This part closes the gear case of a small piston pump and holds the far ends of its gear pins. We build 100,000 pumps a year.

Origin: crank axis at the case's outer floor; z towards the open side. The case spans x -22.2 to 13.1 and y -13.3 to 24.6, with 4.1 mm corners and 1.4 mm walls, and its rim is at z 15.3. These are sizes at its floor: the walls are drafted, and at the rim their outside lies 0.16 mm further in and their inside 0.14 mm further out, which leaves them 1.1 mm thick. Holes for 2 mm screws are at (-16.5, -7.6) and (10.2, 14.3). Steel pins, 2 mm thick, end at z 15, at (0, 0) and (-10.6, 7.4); their gears end at z 12.7 and 8.8 and need 0.2 mm of end play here, besides the 0.2 mm that they have at the case's end. With the pump stalled, the crank pin pushes sideways here with up to 13 N.

The piston's tail, 3 mm square, slides in an open slot of the wall at x 0, y -12; its upper face is at z 12.1 and needs a guide. The cylinder, 10.4 mm wide, sticks out past the rim above y 17. A body post with a screw along x ends at x 8, y 4, z 21, and must carry this side of the pump.

Pin position matters most here, so the cover must locate itself before its screws go in. A rim 1.2 mm high drops inside the case's walls with about 0.1 mm of play. It is cut away where the cylinder lies.

The plate is 1.5 mm thick, in ABS. Two bosses, 4.6 mm across, reach down to 0.2 mm from each gear, which sets the end play. Their blind holes are 0.05 mm over the pin's size at the bottom, with a lead-in at the mouth so that both pins find their way by hand. At stall, 13 N on 2 mm of pin and about 1.8 mm of hole is 3.6 MPa.

A tongue 3 mm wide closes the slot over the piston's tail, 0.125 mm from it. A 10.9 mm notch lets the cylinder out.

The body's post is met by a lug, 6.4 mm wide and 1.5 mm thick, forked at its open end so that it needs no side movement in the mould.

CAD program (build123d, mm):

```python
"""Gear cover."""

import math
from build123d import *

PLATE = 1.5  # lugs and floors that screws clamp
DRAFT = 0.6
FIT = 0.1  # between pieces that lie on each other
PLAY = 0.25  # round pieces that slide
LEAD_IN = 0.3
LIP_HEIGHT = 1.2
CLEAR_D = 2.3
WET_POST_X = 15
PUMP = Pos(7, 0.5, 30) * Rot(90, 0, 0)
MODULE = 0.5
CLOSER = 0.05
PINION_TEETH = 8
CRANK_TEETH = 44
COMPOUND_ANGLE = 145
COMPOUND_AT = Vector(MODULE * (PINION_TEETH + CRANK_TEETH) / 2 - CLOSER, 0).rotate(Axis.Z, COMPOUND_ANGLE)
PIN_D = 2
PIN_L = 14
PIN_Z = 1
HUB_D = 4.6
COMPOUND_Z = (3.3, 5.3, 8.8)
CRANK_Z = (3.3, 5.9, 8.5, 12.7)
END_PLAY = 0.2
PISTON_Z = 10.6
YOKE_T = 3
CASE_X, CASE_Y, CASE_DEPTH, CASE_CORNER, CASE_WALL = (-22.2, 13.1), (-13.3, 24.6), 15.3, 4.1, 1.4
CASE_SCREWS = [(-16.5, -7.6), (10.2, 14.3)]
PUMP_LUGS = [(-3.5, -5), (4, 21)]  # y, z of the screws in the case's and the cover's lug
LUG_W, LUG_TIP = 6.4, 3
FLANGE_R = 5.2
HEAD_NOTCH_DEPTH = 8


def slope(degrees):
    return math.tan(math.radians(degrees))


def post(start, end, d, draft=DRAFT):
    """A round post or hole that is d across at its start and widens towards its end."""
    way = Vector(end) - Vector(start)
    plane = Plane(start, z_dir=way)
    if not draft:
        return Solid.make_cylinder(d / 2, way.length, plane)
    return Solid.make_cone(d / 2, d / 2 + way.length * slope(draft), way.length, plane)


def tray(w, h, r, z0, z1, draft=DRAFT, at=(0, 0)):
    """A block or pocket along Z with round corners, which is w by h at z0 and widens towards z1."""
    grow = abs(z1 - z0) * slope(draft)
    with BuildPart() as block:
        for z, g in ((z0, 0), (z1, grow)):
            with BuildSketch(Plane((*at, z))):
                RectangleRounded(w + 2 * g, h + 2 * g, r + g) if r else Rectangle(w + 2 * g, h + 2 * g)
        loft(ruled=True)
    return block.part


def spot(place, x=0, y=0, z=0):
    """A point given in one of the frames."""
    return (place * Pos(x, y, z)).position


PUMP_LUG_X = WET_POST_X - spot(PUMP).X


def case_body(inset, z0, z1, draft):
    (x0, x1), (y0, y1) = CASE_X, CASE_Y
    return tray(x1 - x0 - 2 * inset, y1 - y0 - 2 * inset, CASE_CORNER - inset, z0, z1, draft, at=((x0 + x1) / 2, (y0 + y1) / 2))


def lug(length, web=0):
    """A foot that stands on a screw post at X = 0. It reaches down from its root, is forked for the screw, and may have a web on one side."""
    with BuildPart() as foot:
        add(tray(PLATE - 2 * LUG_TIP * slope(DRAFT), LUG_W + web, 0, -LUG_TIP, length, at=(-PLATE / 2, -web / 2)))
        with BuildSketch(Plane.YZ):
            Circle(CLEAR_D / 2)
            Polygon((CLEAR_D / 2, 0), (-CLEAR_D / 2, 0), (-CLEAR_D / 2 - FIT, -LUG_TIP), (CLEAR_D / 2 + FIT, -LUG_TIP), align=None)
        extrude(amount=2 * PLATE, both=True, mode=Mode.SUBTRACT)
    return foot.part


top, rim = CASE_DEPTH + PLATE, CASE_DEPTH - LIP_HEIGHT
lug_y, lug_z = PUMP_LUGS[1]
with BuildPart() as cover:
    add(case_body(CASE_WALL - 0.05, rim, CASE_DEPTH, 0))  # the rim that locates it in the case
    add([case_body(CASE_WALL + 1, rim, CASE_DEPTH, 0), tray(24, 16, 0, rim, CASE_DEPTH, 0, at=(2, CASE_Y[1] - 6))], mode=Mode.SUBTRACT)
    add(case_body(FIT, CASE_DEPTH, top, 0))
    add(tray(YOKE_T, 2, 0, PISTON_Z + (YOKE_T + PLAY) / 2, CASE_DEPTH, at=(0, CASE_Y[0] + CASE_WALL)))  # shuts the guide of the piston's tail
    for at, end in (((0, 0), CRANK_Z[-1]), (COMPOUND_AT, COMPOUND_Z[-1])):
        with Locations(at):
            add(post((0, 0, end + END_PLAY), (0, 0, CASE_DEPTH), HUB_D))
            add(post((0, 0, PIN_Z + PIN_L + PLAY), (0, 0, end + END_PLAY), PIN_D + FIT / 2), mode=Mode.SUBTRACT)
            add(Solid.make_cone(PIN_D / 2 + LEAD_IN, PIN_D / 2, LEAD_IN, Plane.XY.offset(end + END_PLAY)), mode=Mode.SUBTRACT)
    add(tray(2 * (FLANGE_R + PLAY), 2 * HEAD_NOTCH_DEPTH, 1, CASE_DEPTH, top, 0, at=(0, CASE_Y[1])), mode=Mode.SUBTRACT)
    with Locations(*((*at, top) for at in CASE_SCREWS)):
        Hole(CLEAR_D / 2, depth=PLATE)
    with Locations(Pos(PUMP_LUG_X, lug_y, lug_z) * Rot(180, 0, 0)):
        add(lug(lug_z - top))

result = cover.part
```
